The owner of a pool robot opens this lid to lift out the filter basket. Millimetres: x across, y forward, z up.
- Hinge: two loose 3 x 16 pins at x ±97, y −115, z 211, in cradles 6.2 apart inside. It opens 110°, where the arms meet stops under the panel, at z 214.6 and 16 to 19.6 behind the pins. A fixed panel covers the hinge back to y −135.5; the shell's pockets leave radius 42 round the pins, and are 5.8 wide at the top and narrow downward by 0.6° a side.
- A raised outlet, 172 wide, reaches back to y −154.
- Seat on the shell: z 209.5, half width 131.5, rear y −343.
- Basket: 204 x 136, centre y −236, rim 8.4 wide with its top at z 203.1; its carrying grip reaches z 211. Press the rim down with 36 N, and let air out.
- Latch: 60 wide at y −323.5, 87 at −342 and 76 at −350, corners rounded by 7, on a 3 x 90 pin at y −327.5, z 210. Its keeper takes 2.9 screws at (±50,−321), face z 204.5.
- Sun, chlorine; 20,000 a year.

The hinge lies 22 ahead of the lid's front edge, under a fixed panel, so a straight arm would strike that panel on opening. Two swan-neck arms go round it. Their inner radius of 24 clears the panel's edge, 20.5 behind the pin, and the outer radius of 41 stays inside the pockets. They are 4.6 wide, which leaves 0.8 on each side in the cradles and 0.6 in the pockets, and they narrow downward as the pockets do.

A thin frame under the roof stands on the basket's rim and spreads the 36 N all round. The arms are webbed to it. A 4 mm slot at its front and rear lets the air out.

The lid is moulded in ASA for the sun. Its roof is 3 thick, and 3.9 between two creases at x ±84. Slides form the pin holes in the arms, and the hollow of each bow, which can't draw upward because the leg overhangs it by 7. The latch's pin lies in cradles that are open below, where the keeper shuts it in, so the latch drops in without a cross hole.

The part in FreeCAD (millimetres):

```python
"""Lid."""

import math

import FreeCAD as App
import Part
from FreeCAD import Vector

DRAFT = 0.6  # least draft of the mouldings; the small radii at the roots of their ribs are left out
SMALL = 2.9
PILOT = 0.8
TAIL_Y = -373
SKIN = [
    (128, 152, 61.5, -361.5, 0.80, 0.68),
    (140, 151, 59.5, -361, 0.77, 0.68),
    (157, 149, 55, -360, 0.71, 0.67),
    (176, 145, 44, -358.5, 0.63, 0.64),
    (193, 141, 32, -355.5, 0.53, 0.61),
    (203, 137, 22, -351, 0.49, 0.60),
    (210, 131.5, 11, -343, 0.47, 0.58),
    (215, 120, -3, -333, 0.47, 0.57),
    (218, 103, -15, -323, 0.47, 0.57),
    (219.5, 84, -25, -313, 0.47, 0.57),
]
LID_Z = 209.5
TOP_WALL = 3
LID_Y = -137.3
WELL_Z = 198
POD_FOOT = (218, 86, -22, -154, 28)
LID_CROWN, CREASE_X, LID_NOTCH = 0.9, 84, (128.5, -261)
HINGE_X, HINGE_Y, HINGE_Z, PIN_D, PIN_HOLE, EYE_R, NECK_R, NECK_WIDE, LID_OPENS = 97, -115, 211, 3, 3.1, 3.6, (24, 41), 4.6, 110
NECK_HEEL = 14
LATCH_PLAN = [(30, -323.5), (43.5, -342), (38, -350)]
LATCH_Y = -327.5
LATCH_Z = 210
CRADLE_X = 42
KEEPER_Z = 204.5
KEEPER_SCREW = (50, -321)
BASKET_HALF = 102
BASKET_FRONT = -168
BASKET_REAR = -304
BASKET_R = 22
BASKET_WALL = 3
BASKET_RIM_Z = WELL_Z + 2.1
LID_FRAME = (5.2, 7)
FRAME_VENT = 4


def lean(height, draft=DRAFT):
    return abs(height) * math.tan(math.radians(draft))


def post(x, y, d, z0, z1, draft=DRAFT):
    """A round boss or hole, d across at z0, that narrows toward z1."""
    return Part.makeCone(d / 2, d / 2 - lean(z1 - z0, draft), abs(z1 - z0), Vector(x, y, z0), Vector(0, 0, z1 - z0))


def rectangle(x0, x1, y0, y1, z, r=0):
    """A level rectangle with corners of radius r."""
    if not r:
        return Part.makePolygon([Vector(x0, y0, z), Vector(x1, y0, z), Vector(x1, y1, z), Vector(x0, y1, z), Vector(x0, y0, z)])
    centres = [(x1 - r, y1 - r), (x0 + r, y1 - r), (x0 + r, y0 + r), (x1 - r, y0 + r)]
    arcs = [Part.makeCircle(r, Vector(x, y, z), Vector(0, 0, 1), 90 * k, 90 * k + 90) for k, (x, y) in enumerate(centres)]
    edges = []
    for arc, following in zip(arcs, arcs[1:] + arcs[:1]):
        edges += [arc, Part.makeLine(arc.valueAt(arc.LastParameter), following.valueAt(following.FirstParameter))]
    return Part.Wire(edges)


def pad(x0, x1, y0, y1, z0, z1, r=0, draft=DRAFT):
    """A block, rib or pocket with that outline at z0, and corners of radius r, that narrows toward z1."""
    x0, x1 = sorted((x0, x1))
    y0, y1 = sorted((y0, y1))
    foot = rectangle(x0, x1, y0, y1, z0, r)
    if not draft:
        return Part.Face(foot).extrude(Vector(0, 0, z1 - z0))
    less = lean(z1 - z0, draft)
    tip = rectangle(x0 + less, x1 - less, y0 + less, y1 - less, z1, r - less if r else 0)
    return Part.makeLoft([foot, tip], True, True)


def both(*shapes):
    """Features of the right side, with those of the left."""
    return [*shapes, *(shape.mirror(Vector(0, 0, 0), Vector(1, 0, 0)) for shape in shapes)]


def screw_hole(x, y, size, z0, z1):
    """The pilot hole of a thread-forming screw that enters at z0, with its lead-in."""
    return post(x, y, PILOT * size, z0, z1, 0.55).fuse(post(x, y, size + 0.2, z0, z0 + math.copysign(0.6, z1 - z0), 45))


def bezier(points):
    curve = Part.BezierCurve()
    curve.setPoles(points)
    return curve.toShape()


def plan(z, half, front, rear, full_front, full_rear):
    """The body's outline at one height: straight sides between four flowing corners."""
    nose, tail = 0.8 * half, 0.9 * half
    right = [
        [(0, front), (full_front * half, front), (half, front), (half, front - (1 - full_front) * nose), (half, front - nose)],
        [(half, front - nose), (half, rear + tail)],
        [(half, rear + tail), (half, rear + (1 - full_rear) * tail), (half, rear), (full_rear * half, rear), (0, rear)],
    ]
    curves = right + [[(-x, y) for x, y in reversed(curve)] for curve in reversed(right)]
    return Part.Wire([bezier([Vector(x, y, z) for x, y in curve]) for curve in curves])


def refined(values):
    """The values, and one between each two that lies on a smooth curve through them."""
    v = [3 * (values[0] - values[1]) + values[2], *values, 3 * (values[-1] - values[-2]) + values[-3]]
    return [x for a, b, c, d in zip(v, v[1:], v[2:], v[3:]) for x in (b, (9 * (b + c) - a - d) / 16)] + [values[-1]]


def flowing(rows, inset=0):
    """A smooth body through outlines at rising heights, or what lies inset under its surface."""
    rows, outlines = list(zip(*map(refined, zip(*rows)))), []
    for k, (z, half, front, rear, *full) in enumerate(rows):
        low, high = rows[max(k - 1, 0)], rows[min(k + 1, len(rows) - 1)]
        rise, runs = high[0] - low[0], [abs(high[i] - low[i]) for i in (1, 2, 3)]
        drop = inset * runs[0] / math.hypot(rise, runs[0])
        side, nose, tail = ((inset * math.hypot(rise, run) - drop * run) / rise for run in runs)
        outlines.append(plan(z - drop, half - side, front - nose, rear + tail, *full))
    return Part.makeLoft(outlines, True, False, False, 8)


def walled(outline, steps):
    """A body with straight walls between copies of an outline (half width, front, rear, fullness) at steps (height, growth)."""
    half, front, rear, *full = outline
    return Part.makeLoft([plan(z, half + more, front + more, rear - more, *full) for z, more in steps], True, True)


def skin(inset=0):
    return flowing(SKIN, inset)


def basket_outline(more, z0, z1, draft=DRAFT):
    return pad(-BASKET_HALF - more, BASKET_HALF + more, BASKET_FRONT + more, BASKET_REAR - more, z0, z1, BASKET_R + more, draft)


def on_leg(along, down):
    """A place (y, z) on a swan neck's leg, which lies level when the lid is open."""
    point = App.Rotation(Vector(0, 0, 1), LID_OPENS - 90).multVec(Vector(along, -down, 0))
    return HINGE_Y + point.x, HINGE_Z + point.y


HEEL = on_leg(NECK_HEEL, math.sqrt(NECK_R[1] ** 2 - NECK_HEEL**2))


def pod_outline(more, z0, z1):
    _, half, front, rear, r = POD_FOOT
    return pad(-half - more, half + more, front + more, rear - more, z0, z1, r + more, 0)


def latch_outline(more, z0, z1, front=0):
    right = [(x, y + (front if k == 0 else 0)) for k, (x, y) in enumerate(LATCH_PLAN)]
    corners = [Vector(-x, y, z0) for x, y in right] + [Vector(x, y, z0) for x, y in reversed(right)]
    outline = Part.Face(Part.makePolygon(corners + corners[:1]))
    # in by the corner radius and out again, which rounds the corners
    return outline.makeOffset2D(-7).makeOffset2D(7 + more).extrude(Vector(0, 0, z1 - z0))


def neck_outline():
    """A swan neck from the side: the eye, the leg, the bow round the panel's edge, and a web on to the lid's frame."""
    (inner, outer), top, web = NECK_R, HINGE_Z + 6.3, BASKET_TOP_Z + 0.5
    knee = on_leg(-EYE_R, math.sqrt(inner**2 - EYE_R**2))
    throat = (LID_Y + 0.25, HINGE_Z - math.sqrt(inner**2 - (LID_Y + 0.25 - HINGE_Y) ** 2))
    nape = (HINGE_Y - math.sqrt(outer**2 - (web - HINGE_Z) ** 2), web)

    def at(place):
        return Vector(HINGE_X - NECK_WIDE, *place)

    def bow(start, end, r):
        """An arc round the hinge."""
        hinge = at((HINGE_Y, HINGE_Z))
        middle = (at(start) - hinge) + (at(end) - hinge)
        middle.normalize()
        return Part.Arc(at(start), hinge + middle * r, at(end)).toShape()

    web_line = [nape, (BASKET_FRONT - 2, web), (BASKET_FRONT - 2, top), (LID_Y, top), throat]
    edges = [Part.makeLine(at(a), at(b)) for a, b in zip(web_line, web_line[1:])]
    edges += [
        bow(throat, knee, inner),
        Part.makeLine(at(knee), at(on_leg(-EYE_R, 0))),
        Part.Arc(at(on_leg(-EYE_R, 0)), at(on_leg(0, -EYE_R)), at(on_leg(EYE_R, 0))).toShape(),
        Part.makeLine(at(on_leg(EYE_R, 0)), at(HEEL)),
        bow(HEEL, nape, outer),
    ]
    neck = Part.Face(Part.Wire(edges)).extrude(Vector(2 * NECK_WIDE, 0, 0))
    corners = [Vector(HINGE_X, *corner) for corner in (knee, nape)]
    return neck.makeFillet(3, [e for e in neck.Edges if any((e.CenterOfMass - corner).Length < 0.01 for corner in corners)])


def swan_neck():
    neck = neck_outline()
    neck = neck.common(pad(HINGE_X - NECK_WIDE / 2, HINGE_X + NECK_WIDE / 2, -180, -80, HINGE_Z + 7, HINGE_Z - NECK_R[1] - 1))
    neck = neck.cut(basket_outline(LID_FRAME[0] + 0.8, BASKET_TOP_Z, 221, 0))
    return neck.cut(Part.makeCylinder(PIN_HOLE / 2, 10, Vector(HINGE_X - 5, HINGE_Y, HINGE_Z), Vector(1, 0, 0)))


def lid_outline(more, z0, z1):
    _, *outline = next(row for row in SKIN if row[0] >= LID_Z)
    return walled(outline, [(z0, more), (z1, more - lean(z1 - z0))])


BASKET_TOP_Z = BASKET_RIM_Z + BASKET_WALL

crown = pad(-CREASE_X - 4, CREASE_X + 4, 0, TAIL_Y, LID_Z - 2, LID_Z + 14, 0, 20)
mid_wall = skin(TOP_WALL / 2)
lid = lid_outline(-0.4, LID_Z, LID_Z + 13)
lid = lid.cut(Part.makeBox(340, 200, 40, Vector(-170, LID_Y, LID_Z - 10)))
lid = lid.common(skin(-LID_CROWN))
lid = lid.cut(pad(-170, 170, 0, TAIL_Y, LID_Z - 1, LID_Z + 15, 0, 0).cut(crown).cut(skin(0)))  # lower beside the two creases
lid = lid.cut(skin(TOP_WALL))
lid = lid.cut(pod_outline(0.9, 200, 230))
lid = lid.cut(both(pad(LID_NOTCH[0], 140, LID_NOTCH[1] - 1.5, LID_NOTCH[1] + 1.5, LID_Z - 1, LID_Z + 6, 1, 0)))
# a frame shuts the basket and presses it on its gaskets; a slot in its front and its rear, up to the roof, lets the basket's air out to the lid's seams
frame = basket_outline(LID_FRAME[1], 220, BASKET_TOP_Z).cut(basket_outline(LID_FRAME[0] + 0.2, BASKET_TOP_Z - 1, 221))
frame = frame.cut(pad(-FRAME_VENT / 2, FRAME_VENT / 2, 0, TAIL_Y, BASKET_TOP_Z - 1, 221))
lid = lid.fuse(frame.common(mid_wall))
# swan necks, and cradles and bosses for the latch
lid = lid.fuse(both(swan_neck()))
low = LATCH_Z - PIN_D / 2 - 0.1
hanging = both(pad(CRADLE_X - 1.6, CRADLE_X + 1.6, LATCH_Y - 4.2, LATCH_Y + 4.2, 220, low), post(*KEEPER_SCREW, 6.4, 220, KEEPER_Z))
lid = lid.fuse([shape.common(mid_wall) for shape in hanging])
lid = lid.cut(both(pad(CRADLE_X - 2.5, CRADLE_X + 3.5, LATCH_Y - PIN_D / 2 - 0.12, LATCH_Y + PIN_D / 2 + 0.12, low - 1, 2 * LATCH_Z - low)))
lid = lid.cut(both(screw_hole(*KEEPER_SCREW, SMALL, KEEPER_Z, 215)))
lid = lid.cut(latch_outline(0.8, 205, 226, front=1.2))

result = lid.removeSplitter()
Part.show(result)
```
